Between a small gearmotor and the plastic output of a toy hub, a coupling must pass 0.2 N m when a child forces a wheel. The steel shaft is 3 mm across with a flat (2.5 mm across it) from z = 10.4 to its end at 14.5, and it can't be supported from behind during assembly; it passes a 6 mm hole up to z = 11.7. The output's pocket opens at z = 11.9 and ends at 15.2, shaped as a 4.9 mm circle with four slots 2.1 mm wide and 6.7 mm across, and it can shift 0.2 mm along z and 0.1 mm sideways, which must not load the shaft. 20,000 a year.

The flat is the hard spot. At 0.2 N m, half of it carries about 268 N, or 77 MPa on average over the least engaged length of 3.1 mm, and about twice that at the edge. That needs metal. Zinc takes it and can be die cast with its wings in one shot.

An unsupported shaft rules out a press fit. The D-bore is cast small and broached to 0.03 mm of play, so the dog slips on. It needs no fastener: the end of the flat stops it on one side and the pocket's floor on the other, with 0.3 to 0.7 mm of float.

A 4.6 mm core passes the 6 mm hole. From z = 11.9, four wings, 1.8 mm wide and 6.4 mm across, carry the torque into the plastic at 2.6 mm radius. They have 0.15 mm a side, more than the pocket's sideways shift. Chamfers lead both ends in.

The part in OpenSCAD (millimetres):

```openscad
// Drive dog. Slips onto the D-shaft, and is shut in between the end of its flat and the socket's floor.
// Metal bears on the flat, and four wings pass the torque to the socket at 2.6 mm radius

$fn = 96;
eps = 0.01;

LEAD_IN = 0.3;
HUB_END = 11.9;
DOG_D = 4.6;
DOG_SPAN = [10.4, 14.7];
WING_SPAN = 6.4;
WING_W = 1.8;
DOG_PLAY = 0.03;
SHAFT_D = 3;
SHAFT_FLAT = 2.5;

BORE_R = (SHAFT_D + DOG_PLAY) / 2;
BORE_FLAT = SHAFT_FLAT - (SHAFT_D - DOG_PLAY) / 2;  // from the axis to the flat

// The shaft's section, with play.
module d_section() {
    difference() {
        circle(BORE_R);
        translate([-SHAFT_D, BORE_FLAT]) square([2 * SHAFT_D, SHAFT_D]);
    }
}

module hub() {
    rotate_extrude()
        polygon([
            [0, DOG_SPAN[0]],
            [DOG_D / 2, DOG_SPAN[0]],
            [DOG_D / 2, DOG_SPAN[1]],
            [0, DOG_SPAN[1]]
        ]);
}

// Four wings, chamfered at the top of their tips.
module wings() {
    intersection() {
        rotate_extrude()
            polygon([
                [0, HUB_END],
                [WING_SPAN / 2, HUB_END],
                [WING_SPAN / 2, DOG_SPAN[1] - LEAD_IN],
                [WING_SPAN / 2 - LEAD_IN, DOG_SPAN[1]],
                [0, DOG_SPAN[1]]
            ]);
        translate([0, 0, HUB_END - 1])
            linear_extrude(DOG_SPAN[1] - HUB_END + 2)
                for (a = [0, 90])
                    rotate(a) square([2 * WING_SPAN, WING_W], center = true);
    }
}

// The chamfer around the bore's mouth, along both the arc and the flat.
module bore_lead_in() {
    intersection() {
        translate([0, 0, -eps])
            cylinder(h = LEAD_IN + 2 * eps, r1 = BORE_R + LEAD_IN + eps, r2 = BORE_R - eps);
        rotate([90, 0, 90])
            linear_extrude(2 * SHAFT_D, center = true)
                polygon([
                    [-SHAFT_D, -1],
                    [BORE_FLAT + LEAD_IN + 1, -1],
                    [BORE_FLAT - 1, LEAD_IN + 1],
                    [-SHAFT_D, LEAD_IN + 1]
                ]);
    }
}

difference() {
    union() {
        hub();
        wings();
    }
    translate([0, 0, DOG_SPAN[0] - 1])
        linear_extrude(DOG_SPAN[1] - DOG_SPAN[0] + 2) d_section();
    translate([0, 0, DOG_SPAN[0]]) bore_lead_in();
}
```
